Design the pressure tube of a cylinder that helps a robot's shoulder carry its arm. Oil fills the rod side, at up to 190 bar in normal work and 300 bar when fast and hot; the other side holds air. The 63 mm piston has a rim 24 mm long, starts 3 mm from the rear cap's floor, travels 269 mm, and needs 48 mm more for a crash. The cap screws over the tube with an M76 x 1.5 thread, 18 mm deep from its floor. At the front a gland screws inside with M68 x 1.5 over 18 mm, and reaches 32 mm in; its O-ring seals on the 63 mm bore beyond the thread. Both ends pass the full pull of 63 kN, and 400 tubes are needed per year.

Length first: 3 + 24 + 269 + 48 + 32 = 376 mm.

The tube is drawn S355, 80 mm outside, threaded at both ends on the lathe, honed to 63 mm for the seals, and painted outside. With 8.5 mm of wall, 300 bar gives 30 × (40² + 31.5²) / (40² − 31.5²) = 128 MPa in the bore, well under 355.

The two threads sit on opposite sides of the wall. At the cap the outside is turned down to M76, so the bore stays whole right to the end. At the front the M68 is cut inside, behind the gland's O-ring, so that thinner wall sees no oil pressure. The weakest section is the relief behind the M76: 1,137 mm² for 63 kN, or 55 MPa.

Chamfers lead into the bore at both ends, so that the seals aren't cut on their way in.

CAD program (build123d, mm):

```python
"""Cylinder barrel."""

from build123d import *

BORE_D = 63
BARREL_OD = 80
CAP_THREAD = 76
BARREL_L = 376
BARREL_THREAD = 68
BARREL_THREAD_L = 18


def turned(profile, at=Plane.XY, mode=Mode.ADD):
    """Revolves an outline of (radius, z) points about the plane's normal."""
    with BuildSketch(Plane(at.origin, at.x_dir, -at.y_dir)) as half:
        Polygon(*profile, align=None)
    revolve(half.sketch, Axis(at.origin, at.z_dir), mode=mode)


def revolved(profile):
    """A turned piece from its outside and its bore, both given from the low end up."""
    outside, bore = profile
    turned(outside + (bore or [(0, outside[0][1]), (0, outside[-1][1])])[::-1])


def stud(d, length, z, way):
    """A fine-threaded end from its tip to the shoulder at z, with chamfer and relief; way points to the tip."""
    r = d / 2
    return [(r - 1.2, z + way * length), (r, z + way * (length - 1.2)), (r, z + way * 4), (r - 1.2, z + way * 4), (r - 1.2, z)]


THREAD_R = BARREL_THREAD / 2
BARREL_MOUTH = [(THREAD_R, 0), (THREAD_R, BARREL_THREAD_L - 3), (THREAD_R + 0.3, BARREL_THREAD_L - 3), (THREAD_R + 0.3, BARREL_THREAD_L + 1),
                (BORE_D / 2 + 0.8, BARREL_THREAD_L + 1), (BORE_D / 2, BARREL_THREAD_L + 3)]
BARREL_PROFILE = ([*stud(CAP_THREAD, BARREL_THREAD_L + 1, BARREL_THREAD_L + 1, -1), (BARREL_OD / 2, BARREL_THREAD_L + 1), (BARREL_OD / 2, BARREL_L)],
                  [(BORE_D / 2 + 0.8, 0), (BORE_D / 2, 2), *((r, BARREL_L - z) for r, z in BARREL_MOUTH[::-1])])

with BuildPart() as barrel:
    revolved(BARREL_PROFILE)

result = barrel.part
```
